Please draw the removable panel that closes a cart's rear end below the deck. Datum: the middle of its lower edge, seen from behind, plus to the right.

It hangs between corner posts at ±930 and below an edge member 560 up. M6 screws go into fixed rails at ±420 and ±905, at 20 and 540 up. Two bumpers, 260 x 35, poke through at ±745, 85 up. Behind it sit fittings that mustn't be covered: an isolator at (290, 290), a charging socket at (365, 190), a handset socket at (385, 350) and an aerial at (385, 430), the largest about 96 across. It also carries a 22 mm emergency stop at (680, 495) and a stack light's bracket at (880, 435), with two M6 screws 32 apart, 22 lower, and a lead through a grommet with a 20 mm groove. 60 a year.

A flat 3 mm sheet of S235 is enough, since eight screws hold it and it takes only knocks. At 1,856 x 558 it leaves 2 mm to each post and to the member above, so it comes off without scraping paint.

The laser cuts everything but the two clinch-nut holes, which are drilled. The bumper openings are 264 x 39, again 2 mm all round. The screw holes are 7.5 for M6, because the rails belong to a large weldment and won't sit exactly.

One window of 220 x 330 with 25 mm corners, centred at (325, 310), opens onto all four fittings. Separate holes would have to line up with parts mounted on another assembly. The stop button gets a 22.5 hole and the light's lead a 20 hole for its grommet. The two bracket holes are 8.7, for M6 clinch nuts, so the bracket comes off from outside with one key.

The part in CadQuery (millimetres):

```python
"""Rear skirt."""

import cadquery as cq

WIDTH = 2000
DECK_Z = 870
BAND = 180
BAND_FLANGE = 70
BAND_Z = DECK_Z - BAND
INNER_Y = WIDTH / 2 - BAND_FLANGE
SHEET_T = 3
SKIRT_Z = 130
SKIRT_GAP = 2
SKIRT_H = BAND_Z - SKIRT_GAP - SKIRT_Z
RECESS_R = 25
END_SCREWS = (420, 905)
SKIRT_HOLE = 7.5
RAIL_W = 40
RAIL_Z = (SKIRT_Z + RAIL_W / 2, BAND_Z - RAIL_W / 2)
BUMPER_L = 260
BUMPER_H = 35
BUMPER_Y = 745
BUMPER_Z = 215
LIGHT_Y = -880
LIGHT_Z = 603
LIGHT_BRACKET = (70, 76, 45)
LIGHT_SCREWS = 32
BRACKET_SCREW_DROP = 22
GROMMET_D = 20
LIGHT_BRACKET_Z = LIGHT_Z - LIGHT_BRACKET[1] / 2
STOP_Z = 625
REAR_STOP_Y = -680  # on the rear skirt
BUTTON_HOLE = 22.5
SERVICE_WINDOW, SERVICE_AT = (220, 330), (325, 440)
CLINCH = {5: (6.4, 8.7, 2), 6: (8.7, 11, 4)}  # self-clinching nuts: hole, body, height


def both(values):
    """The values and their negatives, rising."""
    return sorted(s * v for v in values for s in (-1, 1))


def pair(apart, x=0, y=0):
    return [(x - apart / 2, y), (x + apart / 2, y)]


LIGHT_HOLES = pair(LIGHT_SCREWS, -LIGHT_Y, LIGHT_BRACKET_Z - BRACKET_SCREW_DROP - SKIRT_Z)


def make_front_skirt():
    bumpers = (
        cq.Workplane("XY")
        .pushPoints(pair(2 * BUMPER_Y, 0, BUMPER_Z - SKIRT_Z))
        .rect(BUMPER_L + 2 * SKIRT_GAP, BUMPER_H + 2 * SKIRT_GAP)
        .extrude(SHEET_T)
        .edges("|Z")
        .fillet(SKIRT_GAP)
    )
    return (
        cq.Workplane("XY")
        .box(2 * (INNER_Y - SKIRT_GAP), SKIRT_H, SHEET_T, centered=(True, False, False))
        .cut(bumpers)
        .faces(">Z")
        .workplane(origin=(0, 0, 0))
        .pushPoints([(y, z - SKIRT_Z) for y in both(END_SCREWS) for z in RAIL_Z])
        .hole(SKIRT_HOLE)
    )


def make_rear_skirt():
    # window to the isolator and the sockets
    window = (
        cq.Workplane("XY")
        .center(SERVICE_AT[0], SERVICE_AT[1] - SKIRT_Z)
        .rect(*SERVICE_WINDOW)
        .extrude(SHEET_T)
        .edges("|Z")
        .fillet(RECESS_R)
    )
    return (
        make_front_skirt()
        .cut(window)
        .faces(">Z")
        .workplane(origin=(0, 0, 0))
        .pushPoints([(-LIGHT_Y, LIGHT_BRACKET_Z - SKIRT_Z)])
        .hole(GROMMET_D)
        .pushPoints([(-REAR_STOP_Y, STOP_Z - SKIRT_Z)])
        .hole(BUTTON_HOLE)
        .pushPoints(LIGHT_HOLES)
        .hole(CLINCH[6][0])
    )


result = make_rear_skirt()
```
